Datum: centre of the robot base's top face, z up. This part closes the base (radius 91, flats at y ±63) and carries the turning waist.

- Base: M5 threads at (±60, ±55) and (±82, 0); 5 mm dowels at (70, −44) and (−70, 44).
- Reducer above: face at z 8, 70 mm pilot, sixteen M3 on 62. Its 90 mm outer ring turns with the waist from z 22.5 up, the ring's screw heads from z 19.5.
- Its shaft: flanged 25 × 37 × 7 bearing, flange under z 0, cap with three M3 on 48.
- Motor posts below: 9 mm spigots, M4, at (46.6, ±29).
- Stop: the waist's 122 mm foot turns at z 35. Its dog (radii 48 to 61, down to z 27.5) pushes a loose block (radii 50.25 to 62.25, ±14°, 25 high) 85° either way from the rear, onto 10 × 16 × 40 rubber blocks, at 3 kN.
- A lug sweeps at z 39.5; a 3 mm setting pin drops through it at (54, 41).
- Covers on the base's flats: they leave this part a round opening, 144 mm at z 0 and 140 mm at their top, z 19.
- Four spare M4 threads through the flange at the rear: (−79, ±21) and (−75, ±32).

Peak torque 56 N m; the reducer is greased. 1,000 a year.

A flange, a bearing seat and a deep curved track in one piece suit a sand casting in A356, milled from both sides.

The flange is 10 mm thick. The reducer sits in a 2 mm deep, 70 mm recess, which leaves an 8 mm floor for its sixteen screws. They hold 16 × 2.2 kN × 0.15 × 31 mm = 164 N m by friction, against 56.

The stop block runs in a groove from 50 to 62.5 mm radius, with 0.25 mm of play each side. The floor is at z 9.5, so the block's top ends at 34.5, just under the turning foot. Travel, half the block and a rubber block add up to 85 + 14 + 40 = 139° each way. That leaves 82° of solid metal at the front, where the motor posts' spigots and threads go. The groove's ends narrow to 10 mm to grip the rubber blocks.

A boss up to z 31.5, spot-faced at z 30, takes the setting pin. A drain with an M5 thread leaves through the side.

The part in build123d (millimetres):

```python
"""Top ring. The base's top face, the brief's z 0, is at z 138 here; J1 is the waist's joint."""

import math
from collections import namedtuple
from functools import cache
from build123d import *

def corners(*points):
    """The outline of a polygon (u, v, corner radius)."""
    circles = []
    for k, (u, v, r) in enumerate(points):
        here = Vector(u, v)
        back, ahead = ((Vector(*p[:2]) - here).normalized() for p in (points[k - 1], points[(k + 1) % len(points)]))
        turn = ahead.cross(back).Z
        centre = here + (back + ahead) * (r / abs(turn))
        circles.append((centre.X, centre.Y, math.copysign(r, turn)))
    return circles


def oblong(u0, v0, u1, v1, r):
    return corners((u0, v0, r), (u1, v0, r), (u1, v1, r), (u0, v1, r))


def ring_of(count, diameter, start=0, about=(0, 0)):
    turns = [math.radians(start + 360 * k / count) for k in range(count)]
    return [(about[0] + diameter / 2 * math.cos(a), about[1] + diameter / 2 * math.sin(a)) for a in turns]


def grid(us, vs):
    return [(u, v) for u in us for v in vs]


def pitch_radius(teeth):
    return teeth * BELT_PITCH / math.tau


def centres(stage):
    """The centre distance at which a stage's belt is taut."""
    free = BELT_PITCH * (stage.belt - (stage.driver + stage.driven) / 2)
    return (free + math.sqrt(free ** 2 - 8 * (pitch_radius(stage.driven) - pitch_radius(stage.driver)) ** 2)) / 4


def polar(radius, angle):
    return ring_of(1, 2 * radius, angle)[0]


Sector = namedtuple("Sector", "inner outer start end corner")


def sector(size):
    """The outline of a piece of a ring about the origin, between two radii and two angles."""
    def corner(radius, angle, way):
        return (*polar(radius + 0.005, angle + way * math.degrees(math.asin(size.corner / radius))), size.corner)
    near, far = size.inner + size.corner, size.outer - size.corner
    return [corner(near, size.start, 1), corner(far, size.start, 1), (0, 0, size.outer),
            corner(far, size.end, -1), corner(near, size.end, -1), (0, 0, -size.inner)]


TRAVEL = {"J1": (-240, 240), "J2": (-120, 120), "J3": (0, 160), "J4": (-200, 200), "J5": (-120, 120), "J6": (-360, 360)}
AXIS = [(0, 0)]
STOCK, DRAFT, LEAD_IN = 2, 1.2, 0.5  # machining stock, casting draft, chamfer of seats
PIN_PLAY = 0.03
THREAD_PITCH = {2.5: 0.45, 3: 0.5, 4: 0.7, 5: 0.8}
CLEARANCE = {2.5: 2.9, 3: 3.4, 4: 4.5, 5: 5.5, 8: 9}
ZERO_D, NIPPLE, GREASE_WAY, GREASE_OUTLET = 3, 5, 3.4, 4  # the pin that zeroes a joint, the thread and ways of nipples and drains
BELT_PITCH = 3
Stage = namedtuple("Stage", "driver driven belt width gear")
STAGE = {"J1": Stage(24, 48, 68, 9, 50), "J2": Stage(24, 48, 118, 9, 80), "J3": Stage(24, 30, 116, 9, 80),
         "J4": Stage(24, 30, 52, 6, 50), "J5": Stage(16, 20, 74, 4, 50), "J6": Stage(16, 16, 98, 4, 50)}
Hat = namedtuple("Hat", "d length ring outer_pcd outer_n spline_d inner_pcd inner_n cup_d seal_d")
HAT = {20: Hat(90, 33.5, 19, 84, 12, 70, 62, 16, 51, 53), 17: Hat(80, 32.5, 19, 74, 12, 60, 54, 16, 43, 45),
       14: Hat(70, 28.5, 14, 64, 8, 50, 44, 8, 36, 37)}
Frame = namedtuple("Frame", "side pilot pcd screw shaft reach plate ear brake")
BIG = Frame(40, 30, 46, 4, 8, 19.5, 3, 29, 30)
BEARING = {"684": (4, 9, 4, 5.6), "685": (5, 11, 5, 6.9), "686": (6, 13, 5, 8.2), "698": (8, 19, 6, 11.5), "6804": (20, 32, 7, 23.8),
           "6805": (25, 37, 7, 28.8)}
FLANGED = {"F698": 22, "F6805": 40}
BEARING |= {number: BEARING[number[1:]] for number in FLANGED} | {f"{number}RS": BEARING[number] for number in ("6804", "6805")}
J1_CAP_SCREWS = ring_of(3, 48, 60)
SPIGOT_D = 9
SPIGOT = 2.5
DRUM_R = 91
BASE_HALF = 63
BASE_TOP = 138
RING_FLANGE, RING_TOP, RING_SEAT = 148, 176, 146
RING_SCREWS = grid((-60, 60), (-55, 55)) + grid((-82, 82), (0,))
RING_DOWELS, RING_SPARES = [(70, -44), (-70, 44)], grid((-79,), (-21, 21)) + grid((-75,), (-32, 32))
J1_MOTOR = (centres(STAGE["J1"]), 0)
J1_POSTS = grid((J1_MOTOR[0],), (-BIG.ear, BIG.ear))
J1_DRAIN, J1_DRAIN_FACE, J1_SUMP = [(0, 142.5)], 68, [(0, 22.5)]  # at +y, behind the cover on that flat
STOP_INNER, STOP_OUTER, STOP_FLOOR, STOP_LAND, STOP_CORNER, STOP_MIDDLE = 50, 62.5, 147.5, 164.5, 3.2, 180
DOG_HALF = 9
SLIDER_HALF = 14
J1_BUFFER_WIDE = 10
J1_BUFFER = 40
J1_BUFFER_HELD = 9
J1_STOP = TRAVEL["J1"][1] + 2
SLIDER_TRAVEL = J1_STOP - STOP_MIDDLE + DOG_HALF + SLIDER_HALF
J1_BUFFER_HALF = math.degrees(J1_BUFFER / (2 * STOP_OUTER - J1_BUFFER_WIDE))
STOP_END = SLIDER_TRAVEL + SLIDER_HALF + 2 * J1_BUFFER_HALF
LUG_HOLES = [(41, -54), (48, -45)]
J1_ZERO, ZERO_BOSS = [(-LUG_HOLES[0][1], LUG_HOLES[0][0])], 168  # under the lug's first hole at J1 = 90


def spot(axis, u, v, w):
    return Vector({"X": (w, u, v), "Y": (u, w, v), "Z": (u, v, w)}[axis])


def seat(axis, point, level, way=1, across=(1, 0)):
    """A place on a face square to the axis; its z points that way along the axis."""
    return Plane(spot(axis, *point, level), x_dir=spot(axis, *across, 0), z_dir=spot(axis, 0, 0, way)).location


def arcs(circles, grow=0):
    """Start, middle, end and signed radius of each arc of an outline."""
    normals = []
    for (u0, v0, r0), (u1, v1, r1) in zip(circles, circles[1:] + circles[:1]):
        normals.append(math.atan2(v1 - v0, u1 - u0) - math.acos((r0 - r1) / math.hypot(u1 - u0, v1 - v0)))
    found = []
    for k, (u, v, r) in enumerate(circles):
        start = normals[k - 1]
        sweep = (normals[k] - start) % math.tau - (r < 0) * math.tau
        found.append((*[(u + (r + grow) * math.cos(start + f * sweep), v + (r + grow) * math.sin(start + f * sweep)) for f in (0, 0.5, 1)],
                      r + grow))
    return found


def sketch(axis, circles, level, grow=0):
    """An outline as a face square to the axis."""
    if len(circles) == 1:
        return Face(Wire.make_circle(circles[0][2] + grow, Plane(seat(axis, circles[0][:2], level))))
    bows, edges = arcs(circles, grow), []
    for bow, following in zip(bows, bows[1:] + bows[:1]):
        edges.append(Edge.make_three_point_arc(*[spot(axis, *p, level) for p in bow[:3]]))
        edges.append(Edge.make_line(spot(axis, *bow[2], level), spot(axis, *following[0], level)))
    return Face(Wire(edges))


def pad(axis, circles, start, end, draft=0, grow=0, mode=Mode.ADD):
    """Extrudes an outline between two levels; with draft it narrows toward the end."""
    if draft:
        narrow = grow - abs(end - start) * math.tan(math.radians(draft))
        return loft([sketch(axis, circles, start, grow), sketch(axis, circles, end, narrow)], ruled=True, mode=mode)
    return extrude(sketch(axis, circles, start, grow), abs(end - start), dir=spot(axis, 0, 0, end - start).normalized(), mode=mode)


def flat_face(axis, points, level=0):
    return Face(Wire.make_polygon([spot(axis, u, v, level) for u, v in points]))


def spin(*profile, mode=Mode.ADD):
    """Revolves a profile (radius, z) about Z."""
    return revolve(flat_face("Y", profile), Axis.Z, mode=mode)


Cut = namedtuple("Cut", "kind axis where top bottom d", defaults=(0,))


def machine(cuts, frame=Location()):
    for cut in cuts:
        way, depth, r = math.copysign(1, cut.top - cut.bottom), abs(cut.top - cut.bottom), cut.d / 2
        if cut.kind == "face":
            pad(cut.axis, [(0, 0, 500)], cut.top + 10 * way, cut.bottom, mode=Mode.SUBTRACT)
        elif cut.kind == "pocket":
            pad(cut.axis, cut.where, cut.top, cut.bottom, mode=Mode.SUBTRACT)
        elif cut.kind == "groove":
            pad(cut.axis, sector(cut.where), cut.top, cut.bottom, mode=Mode.SUBTRACT)
        else:
            wall = [(r + LEAD_IN, 0), (r, -LEAD_IN), (r, -depth)] if cut.kind == "bore" else [(r, 0), (r, -depth)]
            if cut.kind == "tap":
                pitch = THREAD_PITCH[cut.d]
                wall += [(r - pitch / 2, -depth), (r - pitch / 2, -depth - 2 * pitch)]
            tool = Solid.revolve(flat_face("Y", [(0, 0), *wall, (0, wall[-1][1])]), 360, Axis.Z)
            with Locations(*[frame * seat(cut.axis, p, cut.top, way, (0.6, 0.8)) for p in cut.where]):
                add(tool, mode=Mode.SUBTRACT)


def nipple_seat(axis, where, outside, level, end, face_d=10, way_d=GREASE_WAY):
    """Spot face, thread and way for a grease nipple or a drain plug."""
    way = math.copysign(1, outside - level)
    return [Cut("sink", axis, where, outside, level, face_d), Cut("drill", axis, where, level, end, way_d),
            Cut("tap", axis, where, level, level - 7 * way, NIPPLE)]


def inner_screws(size, about=(0, 0)):
    return ring_of(HAT[size].inner_n, HAT[size].inner_pcd, 180 / HAT[size].inner_n, about)


@cache
def top_ring_casting():
    with BuildPart() as ring:
        pad("Z", [(0, 0, DRUM_R)], BASE_TOP - STOCK, RING_FLANGE, DRAFT)
        pad("Z", oblong(-100, -BASE_HALF + 1, 100, BASE_HALF - 1, 3), BASE_TOP - STOCK, RING_FLANGE, DRAFT, mode=Mode.INTERSECT)
        spin((0, BASE_TOP - STOCK), (70.3, BASE_TOP - STOCK), (70, RING_FLANGE), (68.5, RING_FLANGE + 3), (66.5, RING_TOP - 4),
             (64, RING_TOP), (59, RING_TOP), (58, STOP_LAND + STOCK), (47, STOP_LAND + STOCK), (46.4, RING_FLANGE + 3),
             (43, RING_FLANGE), (0, RING_FLANGE))
        pad("Z", [(*J1_ZERO[0], 6.5)], RING_FLANGE, ZERO_BOSS + 1.5, DRAFT)
    return ring.part


TOP_RING_CUTS = [
    Cut("face", "Z", None, BASE_TOP - 3, BASE_TOP),
    Cut("bore", "Z", J1_POSTS, BASE_TOP, BASE_TOP + SPIGOT + 0.5, SPIGOT_D),
    Cut("tap", "Z", J1_POSTS, BASE_TOP + SPIGOT + 0.5, BASE_TOP + 12.2, 4),
    Cut("bore", "Z", AXIS, BASE_TOP, BASE_TOP + 2, BEARING["F6805"][1]),
    Cut("tap", "Z", J1_CAP_SCREWS, BASE_TOP, BASE_TOP + 5.3, 3),
    Cut("ream", "Z", RING_DOWELS, BASE_TOP, RING_FLANGE + 1, 5 + PIN_PLAY),
    Cut("round", "Z", AXIS, RING_TOP, STOP_LAND, 2 * STOP_OUTER + 0.4),
    *[Cut("groove", "Z", Sector(inner, STOP_OUTER, STOP_MIDDLE - half, STOP_MIDDLE + half, STOP_CORNER), STOP_LAND, STOP_FLOOR)
      for inner, half in ((STOP_OUTER - J1_BUFFER_WIDE, STOP_END), (STOP_INNER, STOP_END - J1_BUFFER_HELD))],
    Cut("drill", "Z", J1_SUMP, RING_SEAT, J1_DRAIN[0][1], GREASE_WAY),
    Cut("sink", "Z", J1_ZERO, RING_TOP, ZERO_BOSS, 6),
    Cut("ream", "Z", J1_ZERO, ZERO_BOSS, ZERO_BOSS - 8, ZERO_D),
    Cut("bore", "Z", AXIS, RING_FLANGE, RING_SEAT, HAT[20].spline_d),
    Cut("bore", "Z", AXIS, RING_SEAT, BASE_TOP + 1, BEARING["F6805"][1]),
    Cut("drill", "Z", inner_screws(20), RING_SEAT, BASE_TOP, CLEARANCE[3]),
    Cut("drill", "Z", RING_SCREWS, RING_FLANGE, BASE_TOP, CLEARANCE[5]),
    Cut("sink", "Z", RING_SCREWS, RING_FLANGE, RING_FLANGE - 4, 10),
    Cut("thread", "Z", RING_SPARES, RING_FLANGE, BASE_TOP, 4),
    *nipple_seat("Y", J1_DRAIN, J1_DRAIN_FACE + 3, J1_DRAIN_FACE, J1_SUMP[0][1] - 1, way_d=GREASE_OUTLET)]

with BuildPart() as ring:
    add(top_ring_casting())
    machine(TOP_RING_CUTS)

result = ring.part
```
